On each side of a hose cart, a two-part clamp joins the push handle to a bracing bow. This is the half facing the drum; it also carries the rails of a sliding hose guide. The datum is the handle's axis, in the plane where the clamp parts.

- Handle: 25 mm tube, with a 5.5 mm cross hole at the datum.
- Bow: 20 mm tube in the same plane, square to the handle. It ends 59 mm from the handle's axis and has a 5.5 mm hole at 68 mm.
- Rails: two 20 mm tubes square to the plane, 46 mm from the handle's axis on the bow's side and 34 mm on the other. Their ends stop 3 mm from the plane.
- The guide stops against this piece, which may reach at most 20 mm from the plane.
- Loads: 100 N along the bow when the cart is tipped; 55 N across the rails.
- Outdoors. 60,000 a year.

The piece must cradle two crossing tubes and hold two more end-on, which suits one moulding in PP-GF30, parted at the clamp plane. All its recesses then open along the mould's draw.

The shell is 130 × 72 mm and 16.5 mm deep, with 2.5 mm walls and ribs beside the tubes. Its edge lies 0.2 mm short of the clamp plane, so the bolts squeeze the tubes before the halves meet.

M5 bolts pass through the holes in both tubes, so the 100 N along the bow does not rely on friction. Hexagonal pockets, 8.2 mm across flats and 3 mm deep, keep the nuts from turning. Over the handle this leaves a floor of only 1 mm. It is squeezed between nut and tube rather than bent, and I accept it.

The rails sit in blind 20.3 mm sockets, 13.5 mm deep, so they need no screws and their sawn ends are hidden.

The part in FreeCAD (millimetres):

```python
"""Inner block."""

import math

import FreeCAD as App
import Part
from FreeCAD import Vector

DRAFT = 0.6
THIN = 2.5
RIB = 1.6
ROOT_R = 0.7
BOLT_HOLE = 5.5
FIT = 0.3
TUBE_X = 200
HANDLE_D = 25
TUBE_D = 20
BOW_END = -59
BLOCK = [(-79, -13), (-17, -36), (17, -36), (51, -13), (51, 13), (17, 36), (-17, 36), (-79, 13)]
BLOCK_HALF, SEAM, BOLTS, NUT_SINK = 16.5, 0.2, (0, -68), 3
SADDLE_UP, SADDLE_HALF, BOLT_BOSS = 19, 16.5, 13.5
RAIL_MID, RAIL_HALF, RAIL_END = -6, 40, 197


def slope(height, angle=DRAFT):
    """What a drafted wall leans over that height."""
    return abs(height) * math.tan(math.radians(angle))


def post(at, d, start, end):
    """A drafted boss or hole along Z, d across at start and wider toward end."""
    return Part.makeCone(d / 2, d / 2 + slope(end - start), end - start, Vector(*at, start))


def rod(start, end, d):
    way = Vector(*end) - Vector(*start)
    return Part.makeCylinder(d / 2, way.Length, Vector(*start), way)


def rib(a, b, tip, root, thick=RIB):
    """A drafted rib from a to b, that thick at the height of its tip."""
    way, foot = Vector(*b) - Vector(*a), thick / 2 + slope(root - tip)
    side = Vector(0, 0, 1).cross(way).normalize()
    section = [(-thick / 2, tip), (thick / 2, tip), (foot, root), (-foot, root)]
    points = [Vector(*a) + side * x + Vector(0, 0, z) for x, z in section]
    return Part.Face(Part.makePolygon(points + points[:1])).extrude(way)


def outline(inset, z, r=0):
    """The outline of the block at height z, moved in by inset, its corners rounded to r."""
    centres, arcs = [], []
    for before, at, after in zip(BLOCK[-1:] + BLOCK[:-1], BLOCK, BLOCK[1:] + BLOCK[:1]):
        n1 = (Vector(*at) - Vector(*before)).cross(Vector(0, 0, 1)).normalize()
        n2 = (Vector(*after) - Vector(*at)).cross(Vector(0, 0, 1)).normalize()
        centre = Vector(*at, z) - (n1 + n2) * ((inset + r) / (1 + n1.dot(n2)))
        centres.append(centre)
        if r:
            middle = (n1 + n2).normalize()
            arcs.append(Part.Arc(centre + n1 * r, centre + middle * r, centre + n2 * r))
    if not r:
        return Part.makePolygon(centres + centres[:1])
    edges = []
    for arc, following in zip(arcs, arcs[1:] + arcs[:1]):
        edges.append(arc.toShape())
        edges.append(Part.LineSegment(arc.EndPoint, following.StartPoint).toShape())
    return Part.Wire(edges)


def tapered(height, inset=0, r=0):
    """The block up to that height, its walls leaning in by 1 degree."""
    lean = slope(height, 1)
    top = outline(inset + lean, height, r - lean if r else 0)
    return Part.makeLoft([outline(inset, 0, r), top], True, True)


(nose, _), (_, high) = BLOCK[0], BLOCK[5]
rails = [(RAIL_MID + s * RAIL_HALF, 0) for s in (-1, 1)]
bolts = [(back, 0) for back in BOLTS]

room = tapered(BLOCK_HALF - THIN, inset=THIN)
for up in (-SADDLE_UP, SADDLE_UP):
    room = room.cut(rib((-SADDLE_HALF, up), (SADDLE_HALF, up), 0, BLOCK_HALF))
for back in (-SADDLE_HALF, SADDLE_HALF):
    room = room.cut(rib((back, -high), (back, high), 0, BLOCK_HALF))
room = room.removeSplitter()
room = room.makeFillet(ROOT_R, [e for e in room.Edges if e.CenterOfMass.z > 1])
for at in bolts:
    room = room.cut(post(at, BOLT_BOSS, 0, BLOCK_HALF))
for at in rails:
    room = room.cut(post(at, TUBE_D + 4.6, 0, BLOCK_HALF))

half = tapered(BLOCK_HALF, r=2)
half = half.makeFillet(1.2, [e for e in half.Edges if e.CenterOfMass.z > BLOCK_HALF - 0.1])
half = half.fuse(rod((0, -high - 1, 0), (0, high + 1, 0), HANDLE_D + 4))
half = half.fuse(rod((nose - 1, 0, 0), (nose + 1, 0, 0), TUBE_D + 4))
half = half.cut(room)
half = half.cut(rod((0, -99, 0), (0, 99, 0), HANDLE_D))
half = half.cut(rod((BOW_END - 99, 0, 0), (BOW_END, 0, 0), TUBE_D))
half = half.common(Part.makeBox(200, 200, BLOCK_HALF, Vector(-100, -100, SEAM)))

nut_r = 4.1 / math.cos(math.radians(30))
for at in bolts:
    corners = [
        Vector(*at, BLOCK_HALF)
        + Vector(nut_r * math.cos(math.radians(a)), nut_r * math.sin(math.radians(a)), 0)
        for a in range(0, 360, 60)
    ]
    nut = Part.Face(Part.makePolygon(corners + corners[:1])).extrude(Vector(0, 0, -NUT_SINK))
    half = half.cut(nut)
    half = half.cut(rod((*at, -1), (*at, BLOCK_HALF + 1), BOLT_HOLE))
for at in rails:
    half = half.cut(post(at, TUBE_D + FIT, TUBE_X - RAIL_END, BLOCK_HALF))

result = half.removeSplitter()
Part.show(result)
```
